Roof and outer wall of a housing for electronics, removable for repairs. Datum: top of the deck that carries the housing, straight below the middle of the inner wall's outside face (the wall itself starts at z = 56); x outward, y rear, z up, in mm.

- End panels, outer faces at y = ±240: top edge through (x, z) = (0, 290), (125, 314.2) and (148.4, 290.9); side flanges at x = 150.8 with M4 nuts at y = ±227, z = 45, 155 and 265.
- Keypad under the roof: keys within 55 by 84, four M3 studs 48 by 96. Its centre is 80 up the slope from (-9, 290), at y = 99.
- Cable grommet: 16 hole, 124.5 up the slope, y = 103.
- On the wall: stop button, 22.3 hole at y = -160, z = 226; M4 earth stud at y = 190, z = 80.
- Air inlet of at least 12 cm², out of sight and shielded from falling lint.
- Room: x to 160, y ±250, z from 5.
- 100 a year.

One sheet can be roof, bevel, wall and air inlet at once. I cut it from 1.2 mm steel by laser and fold it three times; at 100 a year that needs no tool of its own, where a moulding would. Steel also takes pressed-in studs and bonds to earth.

The roof rises at 11° and turns down through a 45° bevel, following the panels' edges just above them. The sheet is 484 mm long, so it laps 2 mm past each panel and hides the joint.

At the foot a 30 mm lip turns inward. It has 24 slots of 16 by 4 mm, each 60.6 mm², or 14.5 cm² together. They face down, so lint does not fall in. The lip is shorter than the wall, ±215 mm, and so stays clear of the panels' flanges.

Six M4 screws in the wall hold the shell. Powder coat protects it, with the earth point masked bare.

CAD program (CadQuery, mm):

```python
"""Shell. Roof, bevel and outer wall, with a slotted lip underneath that lets the air in."""

import math
import cadquery as cq

BOTH = (-1, 1)
SHEET_T = 1.2  # covers; the inside bend radius equals the thickness
COVER_Y = 240
SLOPE = 11
FLANGE = 22
EAVE, EAVE_R, RIDGE_X, HOUSING_W, SHELL_Y, SHELL_FOOT = (-9, 290), 2, 125, 152, 242, 7
SHELL_LIP, SHELL_LIP_Y, SHELL_SCREW_Z, VENT, VENTS, VENT_PITCH = 30, 215, (45, 155, 265), (16, 4), 24, 10
KEYPAD_UY = (80, 99)
KEYPAD_WINDOW = (55, 84)
KEYPAD_STUDS = (48, 96)
GROMMET_UY, GROMMET = (124.5, 103), (12, 16, 21, 2)  # bore, hole, flange, flange thickness
FLANGE_HOLE = 13
SHELL_EARTH_YZ = (190, 80)
STOP_YZ = (-160, 226)
STOP_HOLE = 22.3
M4_CLEAR = 4.5
EARTH_HOLE = 4


def folded(path, t, y):
    """A bent sheet, reaching y to either side. path is its outside, and turns left at each bend."""
    ways = [(cq.Vector(b) - cq.Vector(a)).normalized() for a, b in zip(path, path[1:])]
    normals = [cq.Vector(-w.y, w.x) for w in ways]
    inside = [(cq.Vector(p) + (m + n) * (t / (1 + m.dot(n)))).toTuple()[:2]
              for p, m, n in zip(path, normals[:1] + normals, normals + normals[-1:])]
    sheet = cq.Workplane("XZ", origin=(0, y, 0)).polyline(path + inside[::-1]).close().extrude(2 * y)
    for r, bends in ((t, inside[1:-1]), (2 * t, path[1:-1])):
        for x, z in bends:
            sheet = sheet.edges(cq.selectors.NearestToPointSelector((x, 0, z))).fillet(r)
    return sheet


BEND = 2 * SHEET_T  # what a square bend takes of each side
RISE = math.tan(math.radians(SLOPE))
RIDGE_Z = EAVE[1] + (RIDGE_X - EAVE[0]) * RISE
BEVEL_Z = RIDGE_Z - (HOUSING_W - RIDGE_X)
ROOF = cq.Plane(origin=(EAVE[0], 0, EAVE[1]), xDir=(1, 0, RISE), normal=(-RISE, 0, 1))

shell = folded([(HOUSING_W, SHELL_FOOT + BEND), (HOUSING_W, BEVEL_Z), (RIDGE_X, RIDGE_Z), EAVE], SHEET_T, SHELL_Y)
shell = (
    shell.edges()
    .filter(lambda e: e.Center().x < EAVE[0] + 1 and e.Length() < 2 * SHEET_T)
    .fillet(EAVE_R)
)
lip = folded([(HOUSING_W - SHELL_LIP, SHELL_FOOT), (HOUSING_W, SHELL_FOOT), (HOUSING_W, FLANGE)], SHEET_T, SHELL_LIP_Y)
shell = shell.union(lip)

vents = (
    cq.Workplane("XY", origin=(HOUSING_W - SHELL_LIP / 2 - SHEET_T, -SHELL_LIP_Y / 3, SHELL_FOOT))
    .rarray(1, VENT_PITCH, 1, VENTS)
    .slot2D(*VENT)
    .extrude(SHEET_T)
)
shell = shell.cut(vents)

window = (
    cq.Workplane(ROOF)
    .center(*KEYPAD_UY)
    .placeSketch(cq.Sketch().rect(*KEYPAD_WINDOW).vertices().fillet(3))
    .extrude(-SHEET_T)
)
studs = (
    cq.Workplane(ROOF)
    .center(*KEYPAD_UY)
    .rect(*KEYPAD_STUDS, forConstruction=True)
    .vertices()
    .circle(3 / 2)
    .extrude(-SHEET_T)
)
grommet = cq.Workplane(ROOF).center(*GROMMET_UY).circle(GROMMET[1] / 2).extrude(-SHEET_T)
shell = shell.cut(window).cut(studs).cut(grommet)

SHELL_HOLES = {"panels": (M4_CLEAR, [(e * (COVER_Y - FLANGE_HOLE), z) for e in BOTH for z in SHELL_SCREW_Z]),
               "stop": (STOP_HOLE, [STOP_YZ]),
               "earth": (EARTH_HOLE, [SHELL_EARTH_YZ])}
for d, points in SHELL_HOLES.values():
    shell = shell.cut(
        cq.Workplane("YZ", origin=(HOUSING_W, 0, 0)).pushPoints(points).circle(d / 2).extrude(-SHEET_T)
    )

result = shell
```
